The closed end of a vehicle's cabinet needs a wall, which also carries the cabinet's electrics. Heights are from the floor, x from the middle, depths from the wall's outer face.

- Deck top at 272.7, roof underside at 1,205. Both have M5 threads at x ±80 and ±210, 32 deep.
- The side walls' edges lie behind it from x ±250 to ±281, with M5 threads at x ±264, heights 359, 739 and 1,119.
- A control box, 384 x 300, sits behind it, centred at height 960, with M5 threads at x ±207, 110 above and below centre. Fitters must reach its contents from outside, through a lid of 360 x 280 with M5 screws at ±170 and ±128.
- An emergency stop for a 22 mm hole, near 1,150 high, clear of the box.
- A signal light's cable comes down at x 0, 40 deep.
- 40 a year.

Most of this wall is holes in known places, so laser-cut sheet with two folds does it: 1.52 mm DC01, powder coated. It is 560 wide, which covers nearly all of the side walls' edges. Over its folds it is 932.3 high, the full distance from deck to roof, so the roof is lowered onto it. Beside the folds its edges are 0.3 short at top and bottom, so that only the flanges bear.

Top and bottom fold inward as 45 mm flanges, which take the deck and roof screws and stiffen the edges. They stop at x ±244, clear of the side walls. The top one has a slot for the signal light's cable.

The service opening is 320 x 230, so the lid overlaps it by 20 and 25 mm. The lid's screws need clinch nuts, as M5 would find barely two turns of thread in this sheet. The stop button's hole is at x 145, height 1,155, which is 45 above the box's top and leaves room for its nut and wires.

CAD program (build123d, mm):

```python
"""Rear wall. z counts from half its height, 738.85 above the floor, and y from the vehicle's middle: the outer face is at y = 545, and inward is -y."""

from itertools import pairwise
from build123d import *

SIDES = (-1, 1)
CLEAR = {3: 3.4, 4: 4.5, 5: 5.5, 6: 6.6, 8: 9.0, 10: 11.0}  # ISO 273 medium
SHEET, SHEET_R = 1.52, 1.6
STOP_D = 22
CAB_W, CAB_L, CAB_CUT = 800, 1090, 120
DECK_Z, PLATE, ROOF_Z = 260, 12.7, 1205
DECK_TOP = DECK_Z + PLATE
WALL_H, MID_Z = ROOF_Z - DECK_TOP, (ROOF_Z + DECK_TOP) / 2
WALL_FLANGE = 45
LAP_X = 250
REAR_SCREWS = [(x, CAB_L / 2 - 32) for x in (-210, -80, 80, 210)]
LAP_SCREWS = [(s * 264, z) for s in SIDES for z in (-380, 0, 380)]
BOX_W = 384
BOX_Z = 960
BOX_SCREWS = [(s * (BOX_W / 2 + 15), z) for s in SIDES for z in (-110, 110)]
BOX_OPENING = (320, 230)
LID_SCREWS = [(i * 170, j * 128) for j in SIDES for i in SIDES]
TOWER_Y = 505
REAR_STOP_X, REAR_STOP_Z = 145, 1155  # the leading, closed end has a stop button of its own, above the control box
X, Y, Z = Vector(1, 0, 0), Vector(0, 1, 0), Vector(0, 0, 1)
CUT = Mode.SUBTRACT


def corners_of(width, length, x=0, y=0):
    return [(x + i * width / 2, y + j * length / 2) for j in SIDES for i in SIDES]


def outline(corners):
    """A polygon; a corner (x, y, r) is rounded."""
    with BuildSketch() as sketch:
        Polygon(*[c[:2] for c in corners], align=None)
        for x, y, *radius in corners:
            if radius:
                fillet(sketch.vertices().sort_by_distance((x, y, 0))[0], radius[0])
    return sketch.sketch


def bent(points, thickness, radius):
    """The section of a bent sheet: one face runs through the points, and the metal lies to their left. A point may name its own inside radius."""
    spots = [Vector(p[0], p[1]) for p in points]
    lefts = [Z.cross(b - a).normalized() for a, b in pairwise(spots)]
    near, far = [], []
    for point, spot, a, b in zip(points, spots, lefts[:1] + lefts, lefts + lefts[-1:]):
        other, turn, r = spot + (a + b) * (thickness / (1 + a.dot(b))), a.cross(b).Z, (*point, radius)[2]
        radii = [(), ()] if abs(turn) < 1e-6 else [(r + thickness,), (r,)][:: 1 if turn > 0 else -1]
        near.append((spot.X, spot.Y, *radii[0]))
        far.append((other.X, other.Y, *radii[1]))
    return outline(near + far[::-1])


def prism(sketch, start, end, plane=Plane.XY, mode=Mode.ADD):
    """A sketch on a plane, extruded from start to end along the plane's normal."""
    return extrude(plane.offset(start) * sketch, end - start, dir=plane.z_dir, mode=mode)


def block(xs, ys, zs, mode=Mode.ADD):
    with Locations((min(xs), min(ys), min(zs))):
        Box(*(abs(b - a) for a, b in (xs, ys, zs)), align=Align.MIN, mode=mode)


def slab(width, length, start, end, radius=0, at=(0, 0), plane=Plane.XY, mode=Mode.ADD):
    corners = corners_of(width, length, *at)
    prism(outline([(*corners[k], radius) if radius else corners[k] for k in (0, 1, 3, 2)]), start, end, plane, mode)


def rounds(diameter, start, end, points=((0, 0),), plane=Plane.XY, mode=Mode.ADD):
    with Locations(*[plane.location * Pos(u, v, (start + end) / 2) for u, v in points]):
        Cylinder(diameter / 2, abs(end - start), mode=mode)


def holes(diameter, start, end, points=((0, 0),), plane=Plane.XY):
    rounds(diameter, start, end, points, plane, CUT)


ALONG_Y = Plane.XZ  # sketches in (x, z); its normal is -y
FOLD = SHEET + SHEET_R  # what a square bend takes of each flange
RELIEF = 2


def end_flanges(plane, start, end, notch):
    """Folds a wall's top and bottom inward. The plane's x runs inward from the wall's outer face."""
    half = WALL_H / 2
    for way in SIDES:
        slab(20, 2 * notch, start - RELIEF, end + RELIEF, 0, (0, way * half), plane, CUT)
    for way in SIDES:
        path = [(WALL_FLANGE, way * half), (0, way * half), (0, way * (half - notch - 1))]
        prism(bent(path[::way], SHEET, SHEET_R), start, end, plane)


l, half, reach = CAB_L / 2, WALL_H / 2, LAP_X - 6
with BuildPart() as part:
    block((CAB_CUT - CAB_W / 2, CAB_W / 2 - CAB_CUT), (l - SHEET, l), (0.3 - half, half - 0.3))
    end_flanges(Plane((0, l, 0), -Y, -X), -reach, reach, FOLD + 1.5)
    holes(CLEAR[5], -half, half, REAR_SCREWS)
    slab(24, 40, half - 3, half, 6, (0, TOWER_Y - 8), mode=CUT)
    holes(CLEAR[5], -l, 5 - l, [*LAP_SCREWS, *[(x, z + BOX_Z - MID_Z) for x, z in BOX_SCREWS]], ALONG_Y)
    slab(*BOX_OPENING, -l, 5 - l, 10, (0, BOX_Z - MID_Z), ALONG_Y, CUT)
    holes(6.4, -l, 5 - l, [(x, z + BOX_Z - MID_Z) for x, z in LID_SCREWS], ALONG_Y)  # M5 clinch nuts
    holes(STOP_D + 0.5, -l, 5 - l, [(REAR_STOP_X, REAR_STOP_Z - MID_Z)], ALONG_Y)  # IEC 60947-5-1 panel hole

result = part.part
```
